Rear panel of a welded wall cabinet that holds an 800 A transfer switch indoors. We build 600 cabinets a year. Positions are from the panel's centre, x across and y up.

- It closes an opening of 759 × 1724 mm between four steel walls, whose rear edges stay 5 mm off the building wall.
- Four M12 wall bolts at x ±288, y ±747. The panel touches the building only round these bolts.
- The complete cabinet may weigh 145 kg without cables, so each bolt carries 145 × 9.81 / 4 = 356 N downward.
- Welded M8 studs stand on flat areas of its inner face. Six carry the switch: x −157 at y −358, 144 and 466; x 291 at y −341, 144 and 449. Three carry earth parts: (350, −561), (−345, −770) and (−345, −610).
- Mass at most 17 kg.

The panel has to hang the whole cabinet on four bolts, touch the building only there, and stay under 17 kg.

It is a sheared sheet of DC01, punched and embossed. At 1.5 mm it weighs 759 × 1724 × 1.5 mm³ × 7.85 g/cm³ = 15.4 kg; 1.9 mm would give 19.5 kg. Bearing under a bolt is only 356 / (12 × 1.5) = 20 MPa, so the load doesn't call for more.

The stand-off comes from the sheet itself. Four feet are pressed 5 mm out of it, which saves loose spacers. Each has a flat of 36 mm, wide enough for an M12 washer, and a 45° flank that soft DC01 can stretch into. The 13.5 mm holes leave 0.75 mm round each bolt for error in drilling the building wall.

Everything between the feet stays flat and unpierced, so the studs can be welded straight onto it.

The model, in CadQuery:

```python
"""Cabinet back."""

import cadquery as cq

WIDTH = 762
HEIGHT = 1727
SHEET = 1.5  # 16 gauge
FOOT_H, FOOT_D, FOOT_X, FOOT_Y, WALL_BOLT = 5, 36, 288, 747, 13.5

# embossed feet for M12 wall bolts
cone = cq.Solid.makeCone(FOOT_D / 2, FOOT_D / 2 + FOOT_H, FOOT_H)
centres = cq.Workplane("XY").rarray(2 * FOOT_X, 2 * FOOT_Y, 2, 2)
feet = centres.eachpoint(lambda loc: cone.moved(loc))
bolt_holes = centres.circle(WALL_BOLT / 2).extrude(FOOT_H)

back = (
    cq.Workplane("XY")
    .workplane(offset=FOOT_H)
    .rect(WIDTH - 2 * SHEET, HEIGHT - 2 * SHEET)
    .extrude(SHEET)
    .union(feet)
    .cut(feet.translate((0, 0, SHEET)))
    .cut(bolt_holes)
)

result = back
```
